All load between a robot hand's palm and its wrist passes through this piece. Datum: the centre of the face on which the palm shell stands; x towards the thumb, z up; mm.
- Wrist axis along x at z -13, between yoke arms at x ±39. Axles: 6 journal, M5 thread. Stop shoulders meet the underside at z -3.5.
- Rope pulley below: 10 wide, its flat at z -2.5, M3 at y ±5.5. Two 1.2 ropes leave it at y ±14.6, leaning inward 36°, and end in knots here; 250 N peak.
- Shell: outline 98 x 34, corners 13, walls 2.4 to 2.7. M2.5 from front and back at x -32, -10, 24, z 4.5; M3 from above at (-35, -2.5), (36, -1.5), (36, 6.5).
- Thirty sheaths, x ±10 to 23, y ±7, held by a 56 x 20.4 guide plate at z 1.
- 4.5 N m peak; 100 a year.

The ropes pull at the middle of this piece and the axles hold it at both ends, with soft plastic standing on top. I therefore make it one milled block of 6061, which ties pulley, knots and axles together in metal.

A lip of 3.5 mm carries the shell, and a 9 mm high spigot of 92.6 x 28.6 mm locates it from inside and takes its screws. Two lugs, 9.2 mm thick and 18 mm wide, reach down to the axis. Small bosses on them leave 0.3 mm to each arm, and the M5 threads run right through.

The pulley sits in a slot 1 mm deep that keeps it square. Each rope runs straight on through a 1.6 mm hole to a 4 mm pocket, where the knot rests in the drill's cone, so the rope is never bent at its anchor. Two 19 x 19 mm windows pass the sheaths, and a tray of 60 x 21 mm holds their guide plate.

The part in CadQuery (millimetres):

```python
"""Palm base."""

import math
import cadquery as cq

BEND_TO_PALM = 13
WRIST_R = 18
WRIST_NECK, WRIST_KNOT_D, BEND_NECK_L = 1.6, 4, 5     # the ropes' ways to their knots, and the knots' pockets
ARM_R = 9
BEND_BOSS = 38.7
PALM_W, PALM_D, PALM_R, LIP_T, LIP_CHAMFER, PALM_LUG = 98, 34, 13, 3.5, 2.5, (29, 38.2)
LIP_CENTRE, LIP_SLOT = 8, 1.6                         # the lip's chamfers run out here, and the pulley's groove runs on through it
SPIGOT_IN, SPIGOT_H, TRAY, TRAY_Z = 2.7, 9, (60, 21), 1
PALM_WINDOW = (16.5, 19, 19)
PULLEY_W = 10
PULLEY_FLAT = 10.5
PULLEY_SCREW = 5.5
BASE_SCREWS, BASE_SCREW_Z = (-32, -10, 24), 4.5
SOLE_SCREWS = {"little": [(-35, -2.5)], "thumb": [(36, -1.5), (36, 6.5)]}
LEAD = 0.3
SIDES = (-1, 1)


def polar(r, angle):
    return r * math.cos(math.radians(angle)), r * math.sin(math.radians(angle))


def tan(angle):
    return math.tan(math.radians(angle))


def pad(w, h, r, a, b, u=0, v=0):
    """A block with rounded corners, centred on (u, v), from z = a to b."""
    return cq.Workplane("XY", origin=(u, v, a)).rect(w, h).extrude(b - a).edges("|Z").fillet(r)


def turned(profile, at, way):
    """Revolves corners (radius, height) about the line through at along way."""
    solid = cq.Workplane("XZ").polyline(profile).close().revolve(360, (0, 0, 0), (0, 1, 0)).val()
    return solid.moved(cq.Location(cq.Plane(origin=at, normal=way)))


def hole(at, way, d, deep, lead=0.0):
    """A hole into the face at at, ending in the drill's cone; lead: its mouth is chamfered."""
    mouth = [(d / 2 + lead, 0), (d / 2, lead)] if lead else [(d / 2, 0)]
    return turned([(0, 0), *mouth, (d / 2, deep), (0, deep + d / 2 / tan(59))], at, way)


def tapped(at, way, d, deep):
    """A blind thread, with the tap drill three pitches deeper."""
    core = {2: 1.6, 2.5: 2.05, 3: 2.5}[d] / 2
    floor = deep + 6 * (d / 2 - core)
    return turned([(0, 0), (d / 2, 0), (d / 2, deep), (core, deep), (core, floor), (0, floor + core / tan(59))], at, way)


BEND_LEAVES, SOLE_THREAD, BASE_THREAD = math.degrees(math.asin(PULLEY_FLAT / WRIST_R)), 7.5, 5.5


def bend_anchor(side):
    """A bend rope leaves its pulley on a tangent at the flat, and runs straight on through the palm base: that point, its way, and its knot's seat."""
    y, z = polar(WRIST_R, BEND_LEAVES)
    leaves = cq.Vector(0, side * y, z - BEND_TO_PALM)
    way = cq.Vector(0, -side * z / WRIST_R, y / WRIST_R)
    return leaves, way, leaves + way * BEND_NECK_L


BEND_WAYS = [run for leaves, way, seat in map(bend_anchor, SIDES) for run in ((seat + way * 8, seat, WRIST_KNOT_D), (seat, leaves - way * 1.5, WRIST_NECK))]

spigot_y, (lug_in, lug_out), under = PALM_D / 2 - SPIGOT_IN, PALM_LUG, PULLEY_FLAT - BEND_TO_PALM

spigot = pad(PALM_W - 2 * SPIGOT_IN, PALM_D - 2 * SPIGOT_IN, PALM_R - SPIGOT_IN, 0, SPIGOT_H)
base = pad(PALM_W, PALM_D, PALM_R, -LIP_T, 0).union(spigot.faces(">Z").edges().chamfer(2 * LEAD))

for s in SIDES:
    for t in SIDES:
        base = base.cut(
            cq.Workplane("YZ", origin=(t * LIP_CENTRE, 0, 0))
            .polyline([(s * (PALM_D / 2 - LIP_CHAMFER), -LIP_T), (s * PALM_D / 2, LIP_CHAMFER - LIP_T), (s * PALM_D / 2, -LIP_T)])
            .close()
            .extrude(t * (50 - LIP_CENTRE))
        )
        base = base.cut(turned([(0, 0), (LIP_CHAMFER + 0.4, 0), (0, LIP_CHAMFER + 0.4)], (t * LIP_CENTRE, s * (PALM_D / 2 + 0.4), -LIP_T), (0, 0, 1)))
    base = base.cut(pad(LIP_SLOT, 4, LIP_SLOT / 2 - 0.005, under, 0, 0, s * (PALM_D / 2 - 0.3)))

# the lugs' section, with rounded inner corners under the lip
lug_r = 3.5
arc_y, arc_z = ARM_R + lug_r * (1 - math.sqrt(0.5)), -LIP_T - lug_r * (1 - math.sqrt(0.5))
for s in SIDES:
    lug = (
        cq.Workplane("YZ", origin=(s * lug_in, 0, 0))
        .moveTo(13.5, 0)
        .lineTo(13.5, -LIP_T)
        .lineTo(ARM_R + lug_r, -LIP_T)
        .threePointArc((arc_y, arc_z), (ARM_R, -LIP_T - lug_r))
        .lineTo(ARM_R, -BEND_TO_PALM)
        .threePointArc((0, -BEND_TO_PALM - ARM_R), (-ARM_R, -BEND_TO_PALM))
        .lineTo(-ARM_R, -LIP_T - lug_r)
        .threePointArc((-arc_y, arc_z), (-ARM_R - lug_r, -LIP_T))
        .lineTo(-13.5, -LIP_T)
        .lineTo(-13.5, 0)
        .close()
        .extrude(s * (lug_out - lug_in))
    )
    boss = cq.Workplane("YZ", origin=(s * lug_out, 0, -BEND_TO_PALM)).circle(4).extrude(s * (BEND_BOSS - lug_out))
    base = base.union(lug).union(boss)
    base = base.cut(cq.Workplane("YZ", origin=(s * BEND_BOSS, 0, -BEND_TO_PALM)).circle(2.5).extrude(-s * 10))
    base = base.cut(hole((s * BEND_BOSS, 0, -BEND_TO_PALM), (-s, 0, 0), 6, 3, LEAD))
    base = base.cut(pad(*PALM_WINDOW[1:], 3.5, -LIP_T, SPIGOT_H, s * PALM_WINDOW[0]))
    base = base.cut(cq.Workplane("XY", origin=(0, s * PULLEY_SCREW, -LIP_T)).circle(3.4 / 2).extrude(LIP_T + SPIGOT_H))
    for x in BASE_SCREWS:
        base = base.cut(tapped((x, s * spigot_y, BASE_SCREW_Z), (0, -s, 0), 2.5, BASE_THREAD))

for x, y in sum(SOLE_SCREWS.values(), []):
    base = base.cut(tapped((x, y, SPIGOT_H), (0, 0, -1), 3, SOLE_THREAD))
base = base.cut(pad(*TRAY, 3.5, TRAY_Z, SPIGOT_H))
base = base.cut(cq.Workplane("XY", origin=(0, 0, -LIP_T)).rect(PULLEY_W + 0.1, 40).extrude(under + LIP_T))
for a, b, d in BEND_WAYS:                             # the knots sit in the drill's cone
    base = base.cut(hole(a, b - a, d, (b - a).Length))

result = base
```
